The lower member of a router's cross beam carries one guide rail along its front. Datum: middle of the rail's centre line, on the beam's front face.

- Length 900 between welded end plates.
- Rail: 874 long, on a 3 mm steel pad welded to the front; M5 screws every 60 reach 8 past the pad.
- Underneath: uprights centred at x = ±389 meet the beam 40 below the datum. Each end has six M8 screws, from 52 to 128 behind the front: two at x = ±385 for the angles (shoes) inside the upright, and four at x = ±231 and ±267 for its gussets. All six thread into an 8 mm plate tacked inside the tube.
- Above: a moving nut bracket leaves 66 free.
- Two M6 switch posts stand on top, 13 behind the front. Guards and covers take M5 at front and back.
- Five cables, as a bundle of up to 25, rise through it at x = 385.
- Load: 1 kN fore and aft at mid-span, from 400 N at the cutter.
- 60 a year.

A closed section suits a beam that is pushed, pulled and twisted by a head on its front, and a standard tube needs only a saw and a drill. I take steel tube of 160 x 80 x 6, laid flat.

The 160 mm depth lies in the direction of the load and covers the uprights' screws. I is about 8.6 million mm4, so 1,000 N gives 1,000 x 778³ / (48 x 210,000 x 8.6 million) = 0.005 mm. An 80 x 80 tube would give over five times as much.

The 80 mm height puts the rail at the middle of the front face, with the uprights 40 below, and leaves 26 under the moving bracket.

The 6 mm wall gives the rail's M5 screws 6 mm of thread. These holes are drilled and tapped through the pad after welding, so they line up. Cables pass through 30 mm holes in both walls, with room for grommets.

The model, in FreeCAD:

```python
"""Lower beam tube. The origin is in its middle, 80 behind the brief's datum; x runs to the right, y to the back, z up."""

import FreeCAD as App
import Part
from FreeCAD import Vector

BACK = Vector(0, 1, 0)
FRONT = Vector(0, -1, 0)
UP = Vector(0, 0, 1)
DOWN = Vector(0, 0, -1)
BOTH = (-1, 1)
CLEAR = {3: 3.4, 4: 4.5, 5: 5.5, 6: 6.6, 8: 9, 12: 13.5}
CAP_HEAD = {3: (5.5, 2.5), 4: (7, 3), 5: (8.5, 4), 6: (10, 5), 8: (13, 6)}  # ISO 4762: head, key
RAIL_PITCH = 60
WORK = 600
X_OVERRUN = 6
BRAKING = 4
SWITCH_LEAD = 3
DOG_BEYOND = CAP_HEAD[6][0] / 2 + SWITCH_LEAD - BRAKING  # from the switch, with the head at the end of its travel, to the middle of its post
X_TRAVEL = WORK / 2 + X_OVERRUN
POST_X = 339
POST_Y = 832
BEAM_Z = 603
POST_SCREW_X = 395
POST_HOLE_X = 375
SHOE_X = (POST_SCREW_X + POST_HOLE_X) / 2
SHOE_BOLT = 38
CABLE_PORT = 30
TAB_SLOT = 27
GUSSET_Y, GUSSET_LEG = 61, (30, 124, (72, 108))
BEAM_TUBE = (160, 80, 6, 8)
BEAM_L = 900
BEAM_FRONT = 742
BEAM_Y = BEAM_FRONT + BEAM_TUBE[0] / 2
BEAM_BACK = BEAM_FRONT + BEAM_TUBE[0]
LOWER_TUBE_Z = BEAM_Z + BEAM_TUBE[1] / 2
X_RAIL_L, X_RAIL_SPAN = 874, 237
X_MID = LOWER_TUBE_Z + X_RAIL_SPAN / 2
X_RAIL_ZS = (X_MID - X_RAIL_SPAN / 2, X_MID + X_RAIL_SPAN / 2)
X_DOG_Y = 755
X_NUT_X, X_SWITCH_X = -24, 14  # the nut from the head's middle, and a switch to each side of it
X_DOG_XS = [X_NUT_X + s * (X_SWITCH_X + X_TRAVEL + DOG_BEYOND) for s in BOTH]
GUARD_SCREW = 90
BEAM_SCREW_XS = (-342, -114, 114, 342)
BACK_SCREW_Z = 650


def rail_holes(length):
    count = int((length - 14) // RAIL_PITCH) + 1
    return [(k - (count - 1) / 2) * RAIL_PITCH for k in range(count)]


def drill(shape, d, depth, way, spots):
    """Holes that start at the spots and run along way. One of a screw's own diameter is tapped."""
    return shape.cut([Part.makeCylinder(d / 2, depth, Vector(*spot), way) for spot in spots])


def rounded_bar(length, width, height, corner):
    """A bar along x, centred on the origin, with its long edges rounded."""
    bar = Part.makeBox(length, width, height, Vector(-length / 2, -width / 2, -height / 2))
    return bar.makeFillet(corner, [e for e in bar.Edges if abs(e.Length - length) < 1e-6])


def tube(section, length):
    width, height, wall, corner = section
    outside = rounded_bar(length, width, height, corner)
    inside = rounded_bar(length + 2, width - 2 * wall, height - 2 * wall, corner - wall)
    return outside.cut(inside)


def beam_tube(rail_z, guard_z):
    front, wall = -BEAM_TUBE[0] / 2, BEAM_TUBE[2]
    shape = tube(BEAM_TUBE, BEAM_L)
    shape = drill(shape, 5, wall, BACK, [(x, front, rail_z) for x in rail_holes(X_RAIL_L)])
    return drill(shape, 5, wall, BACK, [(x, front, guard_z) for x in BEAM_SCREW_XS])


def under_beam():
    """The screws of the shoes and gussets at the right end, from the middle of the upright's depth."""
    return [(SHOE_X, e * SHOE_BOLT) for e in BOTH] + [(POST_X - x, e * (GUSSET_Y - TAB_SLOT)) for e in BOTH for x in GUSSET_LEG[2]]


half, wall = BEAM_TUBE[1] / 2, BEAM_TUBE[2]
beam = beam_tube(X_RAIL_ZS[0] - LOWER_TUBE_Z, X_MID - GUARD_SCREW - LOWER_TUBE_Z)
beam = drill(beam, CLEAR[8], wall, UP, [(s * x, POST_Y + y - BEAM_Y, -half) for s in BOTH for x, y in under_beam()])
beam = drill(beam, 6, wall, DOWN, [(x, X_DOG_Y - BEAM_Y, half) for x in X_DOG_XS])
beam = drill(beam, 5, wall, FRONT, [(x, BEAM_BACK - BEAM_Y, BACK_SCREW_Z - LOWER_TUBE_Z) for x in BEAM_SCREW_XS])
beam = drill(beam, CABLE_PORT, 2 * half, UP, [(SHOE_X, POST_Y - BEAM_Y, -half)])

result = beam
Part.show(result)
```
